Eight screws hold a thin-walled gear cup to its output flange. A loose ring under their heads has to spread the load over the cup's boss. Take the boss's inner face as zero and measure into the cup, in mm.
- Boss: Ø33, 3 thick. A diaphragm only 0.45 thick starts at its edge and flexes at every input turn.
- Spigot Ø16 of the flange stands out 2.5 through the boss.
- Screws M5x12, class 12.9, on Ø24, heads Ø8.5 x 5, tightened to 9 N m. The flange's threads start 3 beyond the boss's inner face and are 7.5 deep.
- A spinning cam begins 15.6 away.
- It sits in grease and is fitted blind, deep in the cup.
- Needed: 1,500 a year.

This is a plain clamp ring. Each screw pulls 9 / (0.2 × 0.005) = 9 kN. Its head overhangs the chamfered bore and the rounded rim a little and bears on about 31 mm², at 290 MPa, which suits C45. It is turned from bar, drilled and blackened.

It is 3 mm thick. An M5x12 then has 12 - 3 - 3 = 6 mm in the flange, inside the 7.5 of thread, and the heads end 8 mm into the cup, well short of the cam.

The outside matches the boss at Ø33, but its edges are rounded 0.5. The pressure therefore ends at Ø32, and no sharp edge bears where the diaphragm starts to bend. The Ø16.2 bore clears the spigot by 0.1 a side, since the spigot centres the cup and not this ring. Both faces are alike, so it cannot be fitted the wrong way up.

The part in CadQuery (millimetres):

```python
"""Cup retainer. Clamps the cup's boss with a rounded edge; it fits either way up. Origin: the screws' side."""

import cadquery as cq

EDGE = 0.3
LEAD = 0.5  # radius of the outer edges
CLEARANCE = {4: 4.5, 5: 5.5}
BOSS_D = 33
CUP_SCREW = 5
CUP_SCREWS = 8
CUP_CIRCLE = 24
RETAINER_H, RETAINER_BORE = 3, 16.2

retainer = (
    cq.Workplane("XY")
    .circle(BOSS_D / 2)
    .circle(RETAINER_BORE / 2)
    .extrude(RETAINER_H)
    .edges("%CIRCLE")
    .edges(cq.selectors.RadiusNthSelector(0))
    .chamfer(EDGE)
    .edges("%CIRCLE")
    .edges(cq.selectors.RadiusNthSelector(-1))
    .fillet(LEAD)
    .faces("<Z")
    .workplane(origin=(0, 0, 0))
    .polarArray(CUP_CIRCLE / 2, 0, 360, CUP_SCREWS)
    .hole(CLEARANCE[CUP_SCREW])
)

result = retainer
```
